The 48 V units of a battery cart are to be wired on the bench and lowered in together. What is needed is the base that carries them. Positions are a, from the bulkhead, and y, from the cart's midline.

- It lies on a steel shelf tapped M6 at a 28 and 442, y 373 and 627. The shelf is 470 mm long and runs from y 290 to 694. Cables pass down at a below 115 and y above 640.
- Units, each held by two M5 x 10 screws in line, through feet 4 mm thick: fuse, a 324 and 436, y 410; contactors, a 44 and 126, y 405 and 505; converter, a 294 and 436, y 500; distribution block, a 168.5 and 355.5, y 600.
- The converter gives off about 20 W and each contactor coil 10 W, which must reach the chassis.
- Units are replaced from above. 45 a year.

Heat and threads both point to a solid plate of aluminium. Lying flat on the shelf, it spreads about 40 W over its whole underside into the steel, without fins or a fan.

I make it 8 mm thick in 5052. The M5 screws then have 6 mm, or 1.2 diameters, of thread in the soft metal, which is enough for units of 0.7 kg at most. They end 2 mm above the shelf, and a unit can be changed from above with no nuts below. The plate weighs 2.6 kg, so it can be lifted in by hand with its units wired.

It is 440 x 280 mm. That leaves 15 mm free at each end of the shelf, and its edge at y 640 keeps the cables' way down open. Four 6.6 mm holes, 13 mm in from the edges, take the M6 screws. The ten tapped holes follow the units' own feet. The outline is laser-cut with 6 mm corners, and the holes are drilled and tapped after that.

The model, in CadQuery:

```python
"""Power panel. x is a, y is the brief's y with its sign reversed, and the underside lies on z = 0."""

import cadquery as cq

SEAM_X = 1090
WELL_MID, WELL_LENGTH = 100, 1400
PLATE = 10
WELL_X0 = WELL_MID - WELL_LENGTH / 2
BAY_LENGTH = SEAM_X - PLATE + WELL_X0 - PLATE
PANEL_T, PANEL_EDGE, PANEL_Y, PANEL_W, PANEL_INSET = 8, 15, 500, 280, 13
EAR = 12
UNITS = {
    "fuse": (100, 40, 45, [(35, 0), (-35, 0), (0, 0)]),
    "contactor": (70, 55, 60, [(22, 0), (-22, 0), (0, 18)]),
    "bus": (175, 50, 45, [(25 * k, 0) for k in range(-3, 4)]),  # plus, minus, plus, two-pole ways of 63, 63 and 20 A, minus
    "converter": (130, 90, 38, [(x, 0) for x in (-45, 0, 45)]),
}
POWER_UNITS = [("fuse", 380, 410), ("contactor", 85, 405), ("contactor", 85, 505), ("converter", 365, 500), ("bus", 262, 600)]
CLEARANCE = {3: 3.4, 4: 4.5, 5: 5.5, 6: 6.6, 8: 9, 10: 11, 12: 13.5}
SIDES = ENDS = (-1, 1)  # near and far; front and rear


def ear_holes(units):
    """Where the screws of those units stand: a and y."""
    return [(a + end * (UNITS[kind][0] + EAR) / 2, y) for kind, a, y in units for end in ENDS]


def panel_screws(bay_length, side=1):
    return [
        (a, side * PANEL_Y + y * (PANEL_W / 2 - PANEL_INSET))
        for a in (PANEL_EDGE + PANEL_INSET, bay_length - PANEL_EDGE - PANEL_INSET) for y in SIDES
    ]


POWER_PANEL_TAPS = [(5, [(a, -y) for a, y in ear_holes(POWER_UNITS)])]

bay_length = BAY_LENGTH
side = -1
taps = POWER_PANEL_TAPS

sheet = (
    cq.Workplane("XY")
    .center(bay_length / 2, side * PANEL_Y)
    .rect(bay_length - 2 * PANEL_EDGE, PANEL_W)
    .extrude(PANEL_T)
    .edges("|Z")
    .fillet(6)
    .faces(">Z")
    .workplane(origin=(0, 0, 0))
    .pushPoints(panel_screws(bay_length, side))
    .hole(CLEARANCE[6])
)
for thread, points in taps:
    sheet = sheet.faces(">Z").workplane(origin=(0, 0, 0)).pushPoints(points).hole(thread)

result = sheet
```
